A castor wheel is carried from one side only, and needs the axle that joins its hub to the arm. Take the tyre's mid-plane as zero, outward positive. The arm is a 12 mm plate with its outer face at −76 mm and a 20.5 mm hole; there is room behind it for a nut. Two ball bearings of 25 mm bore sit at −38 to −23 and 7 to 22 mm, with a spacer between, and a self-locking slotted nut M25 × 1.5, 7 mm wide, follows; it needs no groove in the axle. A shaft seal for 32 mm runs at −47 to −40 mm. The wheel load peaks at 3 kN at zero. Wet soil surrounds it, and the yearly number is 100.

Bending stress is greatest on the 25 mm seat at its inner shoulder: 3 kN × 38 mm / 1530 mm³ = 75 MPa. C45 turned from bar takes that easily, and zinc plating protects it.

Diameters step down outward from a 45 mm collar: 32 mm for the seal, then 24.98 mm, on which the bearings slide. The M25 thread holds them against the shoulder at −38 mm.

Inward, an M20 stud passes through the arm. The collar's broad face must take the wheel's moment, 3 kN × 76 mm = 228 N m. To keep that face from lifting, the M20 nut has to clamp with at least 34 kN, so its tightening torque matters: 190 N m on dry threads gives about 190 N m / (0.2 × 0.02 m) = 47.5 kN, which leaves a margin for friction and puts 47.5 kN / 245 mm² = 194 MPa on the stud. A 6 mm cross hole in the collar takes a bar that steadies the axle while the nuts are run on.

The part in build123d (millimetres):

```python
"""Stub axle."""

import math
from build123d import *

ROOF = 1445
BAY = 570
CORNER = 380
END = BAY + CORNER
SKIN = 2
STRUT_FOOT = 1100
LATCH_GRIP = 50
SKIRT_SCREWS = (-400, -200, 0, 200, 400)
CURTAIN_SCREWS = (-750, -450, -150, 150, 450, 750)
TUBE = 40
TUBE_WALL = 3
HALF = TUBE / 2
FRAME_Y = 820
SILL_Z, CARRIER_Z, ROOF_BEAM_Z = 680, 1160, 1400
END_RAIL_X = END - LATCH_GRIP + HALF
OUTRIGGER = END_RAIL_X - HALF - BAY
OUTRIGGER_X = BAY + OUTRIGGER / 2
POST_Z = (ROOF_BEAM_Z + SILL_Z) / 2
BRACE_PIN = 155
WALL_BOLTS = [(FRAME_Y, POST_Z - 180), (FRAME_Y, POST_Z + 180), (620, ROOF_BEAM_Z)]
WALL_HOLE, WALL_WASHER = 11, (6.4, 17, 3)  # they let a housing lie 2.5 off the frame's holes, each way
SILL_SCREWS = (-300, 300)
POST_SCREWS = (-280, -105, 70)
BUMPER_SCREWS = (-400, 0, 400)
CAMERA_SCREWS = (835, 860)
SWITCH_SCREWS = (-11, 11)
BEAM = 80
BEAM_WALL = 3
SLIDE = 70
CLAMPS = (430, 515)
CLAMP_PAD = (140, 60, 20)
PUCK_SEAT = (46, 7)
NUT_PCD = 38
NUT_SCREWS = (-45, 75, 195)
NUT_LUG = 10
LEG_FACE = -95
DRIVE_PCD = 140
DRIVE_DISC = (13, 18)
GEAR_PCD = 146
SWIVEL_PCD = 100
SWIVEL_DISC = (26, 30)
HEAD_D = 95
HEAD_Z = 565
CROWN_Z, CROWN_PCD = 545, 68
ARM_THICK = 12
ARM_FACE = -76
LEAD_IN = 0.5
STUB_AXLE = [(20, ARM_FACE - 38, ARM_FACE), (45, ARM_FACE, -52), (32, -52, -38), (24.98, -38, 33)], []
MODULE_X = 60
SHOULDER_Z = 850
BASE_R = 100
PLATFORM_R = 45
ROD_PITCH = 70
STUD_REACH = 14
BAR = ROD_PITCH - 2 * STUD_REACH
ARM_PLATE = 16
ARM_CLAMP = -21
ARM_LUG = 13
SERVO_FACE = 27
BRACKET_THICK = 12
BRACKET_SCREWS = (-14, 14)
BRACKET_DOWELS = (-30, 30)
BRACKET_Y = SERVO_FACE - BRACKET_THICK / 2
DOWEL = 4
BASE_Z, BASE_THICK = 45, 10
HANGER_THICK = 8
RAIL_X = 150
RAIL = (40, 80)
RAIL_FOOT = CARRIER_Z - HALF - RAIL[1]
HANGER_Z = RAIL_FOOT - SHOULDER_Z - HANGER_THICK
PILLAR = [(20, 0, HANGER_Z - BASE_Z - BASE_THICK)], []
FINGER_THICK = 6
FINGER_WIDTH = 24
FINGER_SCREWS = (-7, -18)
EYE_X, EYE_HOLES, LAMP_X, MODULE_LAMPS, LAMP_HOLES = -275, (-22.5, 22.5), -240, (-100, 100), (-40, 40)
PROCESSOR_SCREWS = (160, 156)
COVER_SCREWS = (90, 140)
BOARD_HOLES = (138, 88)
TIE_Y = 363
TIE_BAR = (30, 15)


def ring(pcd, count, start=0):
    """Points on a bolt circle."""
    return [(pcd / 2 * math.cos(a), pcd / 2 * math.sin(a)) for a in (math.radians(start + 360 * k / count) for k in range(count))]


def corners(across, along):
    return [(x * across / 2, y * along / 2) for x in (-1, 1) for y in (-1, 1)]


def through_tube(mouth, way, d, head):
    """The screw's head passes the near wall of a frame tube and bears on the far one, so that the tube isn't crushed."""
    return [(mouth, way, head, TUBE_WALL, False), (tuple(m + w * (TUBE - TUBE_WALL) for m, w in zip(mouth, way)), way, d, TUBE_WALL, False)]


UP, DOWN = (0, 0, 1), (0, 0, -1)
NUT_HOLES = [ring(NUT_PCD, 1, a)[0] for a in NUT_SCREWS]
GEAR_HOLES = ring(GEAR_PCD, 4, 45)
RIVET_NUT = {4: (6, 9), 5: (7, 10), 6: (9, 12)}  # thread: diameter, and length as set
RIVET_NUTS = {
    "sill_beam": [((x, s * HALF, 0), (0, -s, 0), 6) for x in SILL_SCREWS for s in (-1, 1)],
    "roof_beam": [((0, 0, HALF), DOWN, 6)] + [((x, HALF, 0), (0, -1, 0), 6) for x in SILL_SCREWS],
    "corner_post": [((STRUT_FOOT - POST_Z, 0, HALF), DOWN, 6)],
    "inner_post": [((x, 0, HALF), DOWN, 6) for x in POST_SCREWS],
    "skirt_rail": [((x, HALF, 0), (0, -1, 0), 5) for x in SKIRT_SCREWS] + [((x, 0, HALF), DOWN, 4) for x in SWITCH_SCREWS],
    "curtain_rail": [((x, HALF, 0), (0, -1, 0), 5) for x in CURTAIN_SCREWS],
    "end_rail": [((x, 0, -HALF), UP, 6) for x in BUMPER_SCREWS],
    "camera_arm": [((x - OUTRIGGER_X, 0, -HALF), UP, 6) for x in CAMERA_SCREWS],
    "knee_brace": [((BRACE_PIN, s * HALF, 0), (0, -s, 0), 6) for s in (-1, 1)],
}
BOLT_HOLES = {
    "roof_beam": [hole for s in (-1, 1) for hole in through_tube((s * WALL_BOLTS[2][0], HALF, 0), (0, -1, 0), WALL_HOLE, WALL_WASHER[1] + 2)],
    "corner_post": [hole for _, z in WALL_BOLTS[:2] for hole in through_tube((z - POST_Z, 0, HALF), DOWN, WALL_HOLE, WALL_WASHER[1] + 2)],
    "carrier_rail": [hole for s in (-1, 1) for hole in through_tube((MODULE_X + s * RAIL_X, 0, HALF), DOWN, 9, 15)],
}
HOLES = {
    **{tube: [(mouth, way, RIVET_NUT[size][0], TUBE_WALL, False) for mouth, way, size in nuts] + BOLT_HOLES.get(tube, []) for tube, nuts in RIVET_NUTS.items()},
    "carrier_rail": BOLT_HOLES["carrier_rail"],
    "axle_beam": [
        *[((s * x, 0, -BEAM / 2), UP, PUCK_SEAT[0], BEAM_WALL, False) for x in CLAMPS for s in (-1, 1)],
        *[((s * x, BEAM / 2, 0), (0, -1, 0), PUCK_SEAT[0], BEAM_WALL, False) for x in CLAMPS for s in (-1, 1)]],
    "clamp_pad": [((x - sum(CLAMPS) / 2, 0, -CLAMP_PAD[2] / 2), UP, 12, CLAMP_PAD[2] - PUCK_SEAT[1], True) for x in CLAMPS],
    "nut_lug": [((x, y, NUT_LUG), DOWN, 5, NUT_LUG, True) for x, y in NUT_HOLES],
    "swivel_slide": [((0, SLIDE / 2, 0), (0, -1, 0), HEAD_D + 0.2, SLIDE, False)],  # the saddle for the head tube
    "stub_axle": [((STUB_AXLE[0][1][0] / 2, 0, ARM_FACE + 5), (-1, 0, 0), 6, STUB_AXLE[0][1][0], False)],  # for a tommy bar, while its nuts are tightened
    "spine_block": [((0, 0, 0), (0, -1, 0), 6.6, ROOF - SKIN - ROOF_BEAM_Z - HALF, False)],
    "tie_bar": [((s * TIE_Y, 0, TIE_BAR[1] / 2), DOWN, 9, TIE_BAR[1], False) for s in (-1, 1)],
    "kingpin": [((x, y, CROWN_Z - HEAD_Z), UP, 10, 18, True) for x, y in ring(CROWN_PCD, 4, 45)],
    "swivel_arm": [((x, y, 0), DOWN, 11, ARM_THICK, False) for x, y in ring(CROWN_PCD, 4, 45)],
    "swivel_hub": [((x, y, SWIVEL_DISC[0]), DOWN, 10, 10, True) for x, y in ring(SWIVEL_PCD, 5, 90)],
    "drive_housing": [((x, y, LEG_FACE), UP, 10, 14, True) for x, y in GEAR_HOLES],
    "drive_hub": [((x, y, DRIVE_DISC[0]), DOWN, 12, 14, True) for x, y in ring(DRIVE_PCD, 5, 90)],
    "servo_bracket": [
        *[((x, BASE_Z, BRACKET_THICK / 2), (0, -1, 0), 6, 15, True) for x in BRACKET_SCREWS],
        *[((x, BASE_Z, BRACKET_THICK / 2), (0, -1, 0), DOWEL, 9, False) for x in BRACKET_DOWELS]],
    "upper_arm": [((ARM_CLAMP, ARM_LUG, ARM_PLATE / 2), (0, -1, 0), 5.5, ARM_LUG, False), ((ARM_CLAMP, -ARM_LUG, ARM_PLATE / 2), (0, 1, 0), 5, ARM_LUG, True)],
    "platform": [(tuple((Rot(Z=a) * Pos(PLATFORM_R, s * BAR / 2)).position), tuple((Rot(Z=a) * Pos(0, -s)).position), 6, 15, True) for a in (0, 120, 240) for s in (-1, 1)],
    "finger": [((FINGER_WIDTH / 2, y, FINGER_THICK / 2), DOWN, 4.5, FINGER_THICK, False) for y in FINGER_SCREWS],
    "pillar": [((0, 0, z), way, 8, 24, True) for z, way in ((0, UP), (PILLAR[0][0][2], DOWN))],
    "elbow_bar": [((0, 0, s * BAR / 2), (0, 0, -s), 6, 15, True) for s in (-1, 1)],
    "base_plate": [(tuple((Rot(Z=a) * Pos(BASE_R + x, BRACKET_Y, BASE_THICK)).position), DOWN, d, BASE_THICK, False) for a in (0, 120, 240) for xs, d in ((BRACKET_SCREWS, 6.6), (BRACKET_DOWELS[:1], DOWEL)) for x in xs],
    "hanger_plate": [((x, y, HANGER_THICK), DOWN, d, HANGER_THICK, tap) for points, d, tap in (
        (corners(*PROCESSOR_SCREWS), 5, True), (corners(*BOARD_HOLES), 3, True), (corners(*COVER_SCREWS), 5, True),
        ([(EYE_X, y) for y in EYE_HOLES] + [(LAMP_X + x, y) for x in LAMP_HOLES for y in MODULE_LAMPS], 5.5, False)) for x, y in points],
}


def facing(point, way):
    """A place at that point, with its z along way."""
    return Location(Plane(origin=tuple(point), z_dir=tuple(way)))


def drill(holes):
    for mouth, way, d, depth, _ in holes:
        with Locations(facing(mouth, way)):
            Cylinder(d / 2, depth, align=(Align.CENTER, Align.CENTER, Align.MIN), mode=Mode.SUBTRACT)


def contour(steps, inside=False):
    """(radius, z) along the outside or the bore of a turned piece, with a lead-in on every edge that stands out."""
    points, out = [], -1 if inside else 1
    for k, (d, z0, z1) in enumerate(steps):
        r = d / 2
        rise = [out * (d - steps[n][0]) if 0 <= n < len(steps) else d for n in (k - 1, k + 1)]
        for z, inward, order in ((z0, LEAD_IN, 1), (z1, -LEAD_IN, -1)):
            step_up = rise[order < 0]
            points += [(r - out * LEAD_IN, z), (r, z + inward)][::order] if step_up > LEAD_IN else [(r, z + inward * (step_up > 0))]
    return points


def spin(points, mode=Mode.ADD, radius=0):
    """Revolves an outline of (radius, z) about z."""
    with BuildSketch(Plane.XZ) as section:
        Polygon(*points, align=None)
        if radius:
            fillet(section.vertices().filter_by(lambda v: v.X > 0), radius)
    revolve(section.sketch, Axis.Z, mode=mode)


def turned(outside, bore, holes=()):
    with BuildPart() as piece:
        spin(contour(outside) + (contour(bore, True)[::-1] or [(0, outside[-1][2]), (0, outside[0][1])]))
        drill(holes)
    return piece.part


result = turned(*STUB_AXLE, HOLES['stub_axle'])
```
